Broken glass and labels must not reach the drain fittings of a steam steriliser, whose narrowest bore is 6 mm. This part lies loose over the drain in the chamber's dished bottom and is lifted out for cleaning. The bottom is flat to a radius of 25 mm and then curves upward at a radius of 350 mm; the drain is in the middle. A 6 mm temperature sensor enters through the curved floor 98 mm from the axis and leans inward, its tip 86 mm from the axis.

An upright key of 1.5 mm sheet, 10 mm wide, passes through the strainer's centre: its upper end is the grip, and its lower end finds the drain. Condensate must flow off from the whole surface. The part sees steam at 140 °C and carries only its own weight. 300 are needed a year.

A flat disc is enough, because the curved floor does the rest. At 130 mm across, the disc rests on its rim where the floor has risen 350 − √(350² − 40²) = 2.3 mm, so water runs under all the holes to the drain. It also passes the sensor's tip with 18 mm to spare when it is lifted straight out.

The 126 holes in six rings are 3 mm wide, half the narrowest bore. Together they open about 890 mm², some thirty times the bore's 28 mm², so many can clog before the flow suffers.

The disc is laser-cut from 1 mm 316 sheet, which stands steam and chloride residues better than 304. A slot of 1.7 × 10.2 mm in the middle takes the key with 0.2 mm to spare for welding.

The part in CadQuery (millimetres):

```python
"""Strainer."""

import cadquery as cq

SKIN = 1.5
STRAINER_R = 65
STRAINER_T = 1
KEY_TONGUE = (10, 16)
UP = (True, True, False)


def perforated(radius, t, d, pitch):
    """A disc with rings of holes."""
    p = cq.Workplane("XY").circle(radius).circle(d / 2)
    for k in range(1, int((radius - d) / pitch) + 1):
        p = p.polarArray(k * pitch, 0, 360, 6 * k).circle(d / 2)
    return p.extrude(t)


slot = cq.Workplane("XY").box(
    SKIN + 0.2, KEY_TONGUE[0] + 0.2, STRAINER_T, centered=UP
)

result = perforated(STRAINER_R, STRAINER_T, 3, 9).cut(slot)
```
